Base shell of a signal column, wired from above. Datum: rim of the module above; R is radius, in mm.

- Adapter below: 59 mm flange at z -22.5; 51.2 mm spigot to -17.5, with 2 mm O-ring; 1.9 mm key notch at 105°, floor -19.2; posts to -17 at R17.5, 23/143/263°, for 2.9 x 9.5 screws.
- Terminal board: 48 mm, top face -7.4, screws at R17.5, 83/203/323°; terminals within R11. Notches in its edge clear the shell's screw wells (9.8 mm wide, in to R12.6, at 23/143/263°) and key rib (2.5 mm wide, in to R22, at 105°).
- Six 0.9 mm contacts: R19, every 60° from 0°; tips R13.8, 57.5° clockwise; crests R13.5, z 9.8, to be guarded from fingers.
- Module above: turns 30° clockwise to lock, which brings the mark on its collar to 75°. Ring bore 47.4, underside 4.5; ledge tops z 7 at 60/180/300°, rising 2° counter-clockwise, in 50.4 mm grooves, entries 10.4/12.4/10.4 wide; detent notches to R24.45 at 0/120/240°. Mouth 54.4 mm over a 2 mm O-ring.
- One ledge pulls 92 N.
- IP65; 20,000 yearly.

The board enters from below, so the shell is open there and its core draws straight down. It is injection moulded in PC, which is tough and lets the detents flex. Slides form the outside of the spigot.

A 2 mm deck carries the joint. Three lugs, 50 mm across, stand on a 2.5 mm rim; at 92 N the rim sees about 22 MPa. Between them, slits free three tongues, whose cams bend in by 0.7 mm during the turn. The O-ring's groove is 51.2 mm across, and the deck's edge overhangs it by 0.9 mm to keep the ring in.

A 22 mm window gives access to the terminals. The ring round it ends at 9.4 mm, so a finger that rests on it presses the crests only about 0.4 mm below their working height. Holes of 1.2 mm guide the shanks and 2 mm holes the tips.

Three wells take the adapter's screws from above. Three 6 mm bosses hold the board, and a 1.5 mm rib keys the adapter.

The part in CadQuery (millimetres):

```python
"""Base housing. Its origin lies at the rim of the first collar."""

from math import atan2, cos, degrees, hypot, radians, sin, tan
import cadquery as cq

collar_r = 30
base_r = 29.5
base_h = 22
flange_z, flange_t = 25.5, 2
stack_z = 50
wall, draft = 2.5, 0.8
lean = tan(radians(draft))
mouth_r = 27.1
seal_r, shoulder_r, shoulder_z, gland_h = 25.6, 26.85, 0.9, 2.6
keeper_r, deck_z, deck_t = 26.5, 4.5, 2  # the deck's edge is the upper wall of the O-ring's groove
spigot_r, rim_r, rim_z = 23.5, 21, 9.4
twist = 30
lead_in = 0.5
entry = 0.8
lugs = {60: 10, 180: 12, 300: 10}  # angle and width; the wide one keys the joint
lug_r, lug_z = 25, 7
ramp = 2  # lugs and ledges rise by this angle, so that the turn draws the lock ring down on the deck
tongues, tongue_arc, tongue_end, slit = (0, 120, 240), 38, 1.2, 1
tongue_gap, gap_flare = 3.3, 35  # the gap at a tongue's end widens, so that its slide draws clear
cam_h, cam_l, cam_tip, cam_flank = 0.9, 3, 0.3, 65
locked_angle, mark_w, mark_l, mark_depth = 75, 2.1, 8, 0.3  # alignment marks, at the back
cam_r = spigot_r + cam_h
tongue_z = deck_z + slit
poles = 6
wire_bend = 1.8
shank_r = 19
crest_r = 13.5
crest_angle = 50
shank_hole, tip_hole, guard_r, rib_t = 1.2, 2, 11.8, 1.5
board_t = 1.6
arm_x = crest_r * cos(radians(crest_angle)) - shank_r
arm_y = -crest_r * sin(radians(crest_angle))
arm_angle, reach = atan2(arm_y, arm_x), hypot(arm_x, arm_y) + wire_bend
base_bore_r = 26.4
screw_r = 17.5
boss_r = 3
pilot_d = 2.55
clear_d = 3.2
well_r, well_wall, well_floor, well_angle, post_z = 2.9, 1.5, 2, 23, 33
index_r, index_w, index_angle, index_z = 22.5, 1.5, 105, 31  # the rib that keys terminal board and adapter
terminal_z = 41
housing_z, standoff_angle = flange_z + flange_t, well_angle + 60


def level(z):
    return cq.Workplane("XY", origin=(0, 0, z))


def turned(part, angle):
    return part.rotate((0, 0, 0), (0, 0, 1), angle)


def revolved(points):
    """A ring or disc from its section, given as radius and height."""
    return cq.Workplane("XZ").polyline(points).close().revolve(360, (0, 0, 0), (0, 1, 0))


def cam_plan():
    """A detent's cam seen from above; the steep flank resists unlocking."""
    root_r, depth = spigot_r - 0.1, cam_h + 0.1
    return [(cam_r, -cam_tip), (cam_r, cam_tip), (root_r, tongue_end),
            (root_r, -cam_tip - depth / tan(radians(cam_flank)))]


def mark(angle, r, top_z, length):
    """A sunk line that runs out at the top of a wall."""
    inner, outer, run = r - mark_depth, r - mark_depth + 1, length * lean
    line = (
        cq.Workplane("XZ")
        .polyline([(inner, top_z), (outer, top_z), (outer + run, top_z - length), (inner + run, top_z - length)])
        .close()
        .extrude(mark_w / 2, both=True)
    )
    return turned(line, angle)


def spigot():
    """The top of the shell: O-ring groove, deck, and a rim with lugs and detent tongues."""
    rise, under, keeper_z = rim_z - deck_z, deck_z - deck_t, shoulder_z + gland_h
    slit_l = spigot_r * sin(radians(tongue_arc)) + tongue_end + slit / 2

    rim_top_r = spigot_r - rise * lean
    top = revolved([
        (0, under), (rim_r, under), (seal_r - wall, shoulder_z), (seal_r, shoulder_z), (seal_r, keeper_z),
        (keeper_r, keeper_z), (keeper_r, deck_z), (spigot_r, deck_z),
        (rim_top_r + entry * lean, rim_z - entry), (rim_top_r - entry, rim_z), (0, rim_z),
    ])

    lug_top_r = lug_r - (rim_z - lug_z) * lean
    tips = revolved([
        (0, 0), (lug_r + lug_z * lean, 0), (lug_top_r + entry * lean, rim_z - entry),
        (lug_top_r - entry, rim_z), (0, rim_z),
    ])
    for angle, width in lugs.items():
        side, slope = width / 2, width / 2 * tan(radians(ramp))
        lug = (
            cq.Workplane("YZ", origin=(rim_r - 1, 0, 0))
            .polyline([(-side, lug_z - slope), (side, lug_z + slope), (side, rim_z - entry),
                       (side - entry, rim_z), (entry - side, rim_z), (-side, rim_z - entry)])
            .close()
            .extrude(lug_r)
        )
        top = top.union(turned(lug, angle).intersect(tips))

    cam = (
        level(tongue_z).polyline(cam_plan()).close().extrude(rise)
        .intersect(revolved([(0, tongue_z), (spigot_r + cam_l, tongue_z),
                             (spigot_r, tongue_z + cam_l), (0, tongue_z + cam_l)]))
    )
    for angle in tongues:
        top = top.union(turned(cam, angle))

    top = top.cut(revolved([(0, deck_z), (rim_r, deck_z), (rim_r + rise * lean, rim_z), (0, rim_z)]))

    slot = cq.Workplane("YZ").center(slit_l / 2, deck_z + slit / 2).slot2D(slit_l, slit).extrude(collar_r)
    corner_x, corner_y = rim_r - 1, tongue_end + tongue_gap
    flare = radians(gap_flare)
    gap = (
        level(deck_z)
        .polyline([(corner_x, tongue_end), (collar_r, tongue_end),
                   (corner_x + rise * cos(flare), corner_y + rise * sin(flare)), (corner_x, corner_y)])
        .close()
        .extrude(rise)
    )
    for angle in tongues:
        top = top.cut(turned(slot, angle - tongue_arc)).cut(turned(gap, angle))

    # ring that keeps a finger from overbending the contacts
    inset = rise / tan(radians(88))
    guard = revolved([
        (guard_r - rib_t / 2, deck_z), (guard_r + rib_t / 2, deck_z),
        (guard_r + rib_t / 2 - inset, rim_z), (guard_r - rib_t / 2 + inset, rim_z),
    ])
    return top.union(guard)


foot, under = housing_z - stack_z, deck_z - deck_t
top = foot + base_h
well_h, boss_h = stack_z + deck_z - post_z - well_floor, stack_z + under - terminal_z - board_t

section = (
    cq.Sketch()
    .polygon([
        (mouth_r + lead_in, foot), (base_r, foot), (base_r - base_h * lean, top), (shoulder_r + 0.05, top),
        (shoulder_r, shoulder_z), (seal_r - wall, shoulder_z), (shoulder_r - wall, top - 2),
        (base_bore_r - base_h * lean, top - 3), (base_bore_r, foot + gland_h), (mouth_r, foot + gland_h),
        (mouth_r, foot + lead_in), (mouth_r + lead_in, foot),
    ])
    .vertices(cq.selectors.BoxSelector((0, top - 4, -1), (base_r, top - 1, 1)))
    .fillet(1)
    .reset()
)
housing = cq.Workplane("XZ").placeSketch(section).revolve(360, (0, 0, 0), (0, 1, 0))

# The collar above goes on with its mark over the short line, and is locked over the long one.
mark_r = base_r - base_h * lean
housing = housing.cut(mark(locked_angle, mark_r, top, mark_l))
housing = housing.cut(mark(locked_angle + twist, mark_r, top, mark_l / 2))

index_rib = (
    level(index_z - stack_z)
    .center((index_r + mouth_r) / 2, 0)
    .slot2D(mouth_r - index_r, index_w)
    .extrude(stack_z + top - index_z, taper=-draft)
)
housing = housing.union(turned(index_rib, index_angle)).union(spigot())

# window over the terminals
housing = housing.cut(level(0).circle(guard_r - rib_t / 2).extrude(deck_z))

tip_x, tip_y = shank_r + reach * cos(arm_angle), reach * sin(arm_angle)
housing = housing.cut(level(0).polarArray(shank_r, 0, 360, poles).circle(shank_hole / 2).extrude(deck_z))
housing = housing.cut(
    level(0)
    .polarArray(hypot(tip_x, tip_y), degrees(atan2(tip_y, tip_x)), 360, poles)
    .circle(tip_hole / 2)
    .extrude(deck_z)
)

# wells for the screws into the adapter
housing = (
    housing
    .union(level(post_z - stack_z).polarArray(screw_r, well_angle, 360, 3)
           .circle(well_r + well_wall).extrude(well_h + well_floor - deck_t, taper=-draft))
    .cut(level(deck_z - well_h).polarArray(screw_r, well_angle, 360, 3)
         .circle(well_r).extrude(well_h, taper=-draft))
    .cut(level(deck_z - well_h).polarArray(screw_r, well_angle, 360, 3)
         .circle(clear_d / 2).extrude(-well_floor))
)

# for the board
housing = (
    housing
    .union(level(under - boss_h).polarArray(screw_r, standoff_angle, 360, 3)
           .circle(boss_r).extrude(boss_h, taper=-draft))
    .cut(level(under - boss_h).polarArray(screw_r, standoff_angle, 360, 3)
         .circle(pilot_d / 2).extrude(boss_h + deck_t, taper=draft))
)

result = housing
```
